- We need 500 covers a year for the dry electrical room at the back of a lathe turret. There is no budget for casting dies.
- Datum: the gear case's flat rear face and the turret axis. The face spans 91 mm either side, from 55 below to 156 above.
- Threads in it: M6 at 58 either side and 46 below; 80 and 89 above; 75 and 145 above. A 1 mm gasket lies between, squeezed to 0.8.
- Inside: a servo motor 80 mm square and 112 long, centred 22 to the near side and 97 up; 24 V terminals 102 wide, centred 6 up, reaching 116 back; their plate, 90 back, which spans 52 to the near side and 58 to the far side, from 21 below to 72 above; 400 V terminals on the face, 18 deep.
- A cable pocket in the face, 38 to 68 to the near side, from 39 below to 12 above, must stay covered.
- 400 V inside, so the cover must be earthed.
- Chips and coolant outside.
- The turret's length limit leaves 176 mm behind the face.

Chips and coolant must stay off 400 V terminals, and a fitter lifts this cover off to reach the motor. Aluminium A356 is light to lift, passes the motor's heat and can be earthed through its screws. Sand casting needs only a pattern at 500 a year.

- The cover is 123 mm deep with a 5 mm end wall. With the gasket, its inside lies 118.8 mm behind the gear case, 2.8 mm clear of the 24 V terminals. Its lower wall passes 2.4 mm below their plate.
- The upper side walls are 5 mm, with 1 degree of draft so that the pattern leaves the sand. A solid shoulder, 41 mm high, flanks the lower part.
- An 8 mm flange follows the gear case's outline and closes the outer part of the cable pocket.
- At the two middle screws, 80 mm out, the wall curves in to 72 mm, which leaves 3 mm beside a 10 mm head. Notches in the upper corners free the top two. They are milled after casting, since the wall overhangs them and would trap the pattern, and they thin the wall to 2.7 mm at their inner corners.
- The top two screws earth the cover, so the seats under their heads must stay free of paint.

The model, in CadQuery:

```python
"""Motor cover. Z runs rearward from its gasket face, 0.8 behind the gear case; Y is up from the turret axis."""

import cadquery as cq

CLEAR = {4: 4.5, 5: 5.5, 6: 6.6, 8: 9}


def mirrored(half):
    return half + [(-x, *rest) for x, *rest in reversed(half) if x]


BELLY = -56
PAD = 91
CASE_OUTLINE = mirrored([(PAD, BELLY + 1, 6), (PAD, 156, 16)])
COVER_L, COVER_FLANGE, COVER_WALL, COVER_SKIRT = 123, 8, 5, 41
COVER_OUTLINE = mirrored([(62, -30, 10), (62, 22, 30), (80, 50, 20), (80, 77, 10), (69, 89, 8), (80, 101, 10), (80, 134, 12), (53, 157, 12)])
COVER_ROOM = mirrored([(57, -25, 5), (57, 23.5, 35), (75, 51.5, 15), (75, 75, 5), (62, 89, 13), (75, 103, 5), (75, 128, 7), (47, 152, 7)])
COVER_SCREWS = mirrored([(58, -46), (80, 89), (75, 145)])
NOTCH_Y, NOTCH = 139, [(66, COVER_FLANGE, 3.5), (PAD + 4, COVER_FLANGE), (PAD + 4, 46), (66, 46, 6)]  # room for the upper screws


def outline(corners):
    sketch = cq.Sketch().polygon([c[:2] for c in corners + corners[:1]])
    for x, y, r in (c for c in corners if len(c) == 3):
        sketch = sketch.reset().vertices(cq.selectors.NearestToPointSelector((x, y, 0))).fillet(r)
    return sketch.reset()


def drafted(corners, length, angle, end_radius):
    """An outline raised along Z, with sides that lean inward."""
    return (
        cq.Workplane("XY")
        .placeSketch(outline(corners))
        .extrude(length, taper=angle)
        .faces(">Z")
        .edges()
        .fillet(end_radius)
    )


def motor_cover_body():
    return (
        drafted(COVER_OUTLINE, COVER_L, 1, 6)
        .union(drafted(mirrored([(80, -36, 8), (80, 66, 8)]), COVER_SKIRT, 1, 3))
        .union(drafted(CASE_OUTLINE, COVER_FLANGE, 1, 2))
        .cut(drafted(COVER_ROOM, COVER_L - COVER_WALL, 1, 2.5))
    )


notch = cq.Workplane("XZ", origin=(0, NOTCH_Y, 0)).placeSketch(outline(NOTCH)).extrude(-20)
screws = cq.Workplane("XY").pushPoints(COVER_SCREWS).circle(CLEAR[6] / 2).extrude(COVER_FLANGE)

result = motor_cover_body().cut(notch).cut(notch.mirror("YZ")).cut(screws)
```
